Each end of a finned aluminium lamp body needs closing against spray. This is the right-hand closure, 10,000 a year. Datum: middle of the body's underside, y across, z up.

- The body's end has corners at (±60, 0), (±70, 10), (±70, 15.5) and (±60, 34) mm, rounded to 1.5 mm.
- It has M3 threads at (±59.5, 8), (±59.5, 25), (-32, 21) and (8, 21).
- A 1 mm rubber gasket lies between and is to be squeezed to 0.8 mm.
- Eight open channels run out to this end with their floors at z 14. One spans y -68 to -43; the others are centred at y -38.1, -25.9, -17, -7, 1.9, 14.1 and 23, and the narrowest is 5.75 mm wide. No water may stand in them.
- Nothing should project from the outer face, which people see.
- Warm, damp air over fresh water.

A flat plate with the body's own outline does this, so I blank and pierce it from 5052-H32 sheet, countersink it, tumble it and anodise it. A press tool for a flat part is cheap, and the sheet resists damp.

Nothing may project, so the six M3 screws are countersunk, 6.8 mm across at 90°. Each sink goes 1.7 mm deep. In 3 mm sheet that leaves a 1.3 mm land under the head, enough to pull the gasket down without the screw tearing through.

The eight drains are 5 mm holes centred at z 16.5. Their lowest point is then level with the channel floors at z 14, so no sill holds water back. 5 mm also fits within the narrowest channel. Between a drain and the nearest countersink 1.7 mm of metal remains at the surface.

The 1.5 mm corner radii follow the body, so the edges run flush.

The part in FreeCAD (millimetres):

```python
"""End cap, drawn flat from the middle of the body's underside: x here is the body's y, and y here is its z.

z runs outward through the sheet, from the gasket's side at 0 to the countersunk outer face at CAP_T.
"""

import FreeCAD as App
import Part
from FreeCAD import Vector

HEAD_W = 140
HEAD_H = 34
BEVEL, NOSE, EDGE_R = 10, 5.5, 1.5
CAP_T = 3
WALL = 2
SEAT_Z = 10
FLOOR_T = 4
FLOOR_Z = SEAT_Z + FLOOR_T
FINS, FIN_PITCH = 7, 10
BAY_WALL_Y = 28
FIN_YS = [BAY_WALL_Y - FIN_PITCH * (k + 1) for k in range(FINS)]
RIB_YS = (FIN_YS[5], FIN_YS[1])
RIB_W = 6.5
PORT_Y = 59.5
PORT_ZS = (8, 25)
RIB_PORT_Z = 21
CAP_HOLES = [(side * PORT_Y, z) for side in (-1, 1) for z in PORT_ZS] + [(y, RIB_PORT_Z) for y in RIB_YS]
DRAIN_D, FRONT_DRAIN_Y = 5, -63  # each channel drains through both caps, level with its floor
FEET = [(y, RIB_W if y in RIB_YS else WALL) for y in (BAY_WALL_Y, *FIN_YS)]
DRAINS = [(y, FLOOR_Z + DRAIN_D / 2) for y in (FRONT_DRAIN_Y, *[(a - v / 2 + b + w / 2) / 2 for (a, v), (b, w) in zip(FEET, FEET[1:])])]
CLEAR = {3: 3.4, 4: 4.5, 8: 9}  # clearance holes
SINK_D = 6.8  # for ISO 10642 M3


def mirrored(half):
    return half + [(-x, y) for x, y in reversed(half)]


HEAD_CORNERS = mirrored([(HEAD_W / 2 - BEVEL, 0), (HEAD_W / 2, BEVEL), (HEAD_W / 2, BEVEL + NOSE), (HEAD_W / 2 - BEVEL, HEAD_H)])

outline = Part.makePolygon([Vector(x, y, 0) for x, y in HEAD_CORNERS + HEAD_CORNERS[:1]])
cap = Part.Face(outline).extrude(Vector(0, 0, CAP_T))
upright = [e for e in cap.Edges if abs(e.Vertexes[0].Z - e.Vertexes[-1].Z) > CAP_T / 2]
cap = cap.makeFillet(EDGE_R, upright)

for x, y in CAP_HOLES:
    cap = cap.cut(Part.makeCylinder(CLEAR[3] / 2, CAP_T + 2, Vector(x, y, -1)))
    # a 90 degree countersink is as deep as its radius
    cap = cap.cut(Part.makeCone(0, SINK_D / 2, SINK_D / 2, Vector(x, y, CAP_T - SINK_D / 2)))
for x, y in DRAINS:
    cap = cap.cut(Part.makeCylinder(DRAIN_D / 2, CAP_T + 2, Vector(x, y, -1)))

result = cap
Part.show(result)
```
